A motor's terminal box and its lid meet on a flat, sloping joint, and this part keeps hose water out of it. Sizes lie in the joint's plane, from its middle.

- Outer outline of both rims: 254.7 x 186 mm, with the corners cut off at an angle.
- The open inside begins 6 mm in from the long and short edges. At each corner the lid's inside steps back to about (±95.5, ±63.5), which leaves a solid land. The box has a round 15 mm screw post there, joined to its wall.
- Screws pass through those lands at (±108.7, ±76). Round each, a 9 mm stop on the lid holds the faces 2 mm apart. Screws and stops stand upright, while the joint slopes 15°.
- The castings' faces are not perfectly flat, and the screws are far apart.
- The lid is opened for service. 2,000 motors are built a year.

Four screws press on a joint 255 mm long, so the seal must close under little force and follow uneven faces. Soft closed-cell foam does that; solid rubber would lift the lid between the screws. The gasket is cut from sheet with a steel-rule die.

The sheet is 3 mm thick. The stops hold the gap at 2 mm, so the foam is squeezed by a third at every screw, whatever the tightening torque.

The outline stays 0.3 mm inside the rims, so no foam edge shows or catches. Along the sides the band is 5.7 mm wide, nearly the full width of the rim. At the corners it widens to cover most of the lid's lands and surrounds each screw; from below, the box's rim and posts press on it. The holes there are 12 mm, which is 1.5 mm clear of the stops across the slope, but less up it. The stops come down upright on the 15° slope, so at the foam's top face, 3 mm up, each sits 0.8 mm uphill. It would overlap the edge of a 10.6 mm hole by about 0.2 mm there and could catch the foam; 12 mm leaves about 0.5 mm clear. Between each hole and the gasket's outer edge, at least 4 mm of foam is still pressed. Towards the inside, the 15 mm post presses only 1.5 mm, so the holes themselves must stay dry: a bonded sealing washer under each screw's head sees to that.

CAD program (CadQuery, mm):

```python
"""Lid gasket."""

from math import cos, radians, sqrt
import cadquery as cq

BOX_L = 246
BOX_W = 186
BOX_CORNER = 20
JOINT_SLOPE = 15
RIM_STEP = 3
LID_WALL = 3
NOTCH_U = 95
NOTCH_V = 66
NOTCH_R = 6
LID_SCREWS = [(a * 105, b * 76) for a in (1, -1) for b in (1, -1)]
GASKET_T = 3
LID_STOP_D = 9

STRETCH = 1 / cos(radians(JOINT_SLOPE))  # plan lengths along x grow by this on the sloping joint


def outer_blank(inset):
    """The box's plan, inset from the rim, laid out flat from the sloping joint."""
    u, v = BOX_L / 2 - inset, BOX_W / 2 - inset
    corner = BOX_CORNER - inset * (2 - sqrt(2))
    half = [(u, v - corner), (u - corner, v), (corner - u, v), (-u, v - corner)]
    corners = [(a * STRETCH, b) for a, b in half + [(-a, -b) for a, b in half]]
    return cq.Workplane("XY").polyline(corners).close().extrude(GASKET_T).edges("|Z").fillet(4)


def opening(inset):
    """The inside of the gasket, with the four screw notches."""
    u, v = BOX_L / 2 - inset, BOX_W / 2 - inset
    return (
        cq.Workplane("XY")
        .rect(2 * u * STRETCH, 2 * NOTCH_V)
        .extrude(GASKET_T)
        .union(cq.Workplane("XY").rect(2 * NOTCH_U * STRETCH, 2 * v).extrude(GASKET_T))
        .edges("|Z")
        .filter(lambda e: abs(e.Center().x) < NOTCH_U * STRETCH + 1 and abs(e.Center().y) < NOTCH_V + 1)
        .fillet(NOTCH_R)
        .edges("|Z")
        .filter(lambda e: abs(e.Center().x) > u * STRETCH - 1 or abs(e.Center().y) > v - 1)
        .fillet(2)
    )


stops = (
    cq.Workplane("XY")
    .pushPoints([(u * STRETCH, v) for u, v in LID_SCREWS])
    .circle(LID_STOP_D / 2 + 1.5)  # the upright stops sit 0.8 uphill at the foam's top face
    .extrude(GASKET_T)
)

result = outer_blank(0.3).cut(opening(RIM_STEP + LID_WALL)).cut(stops)
```
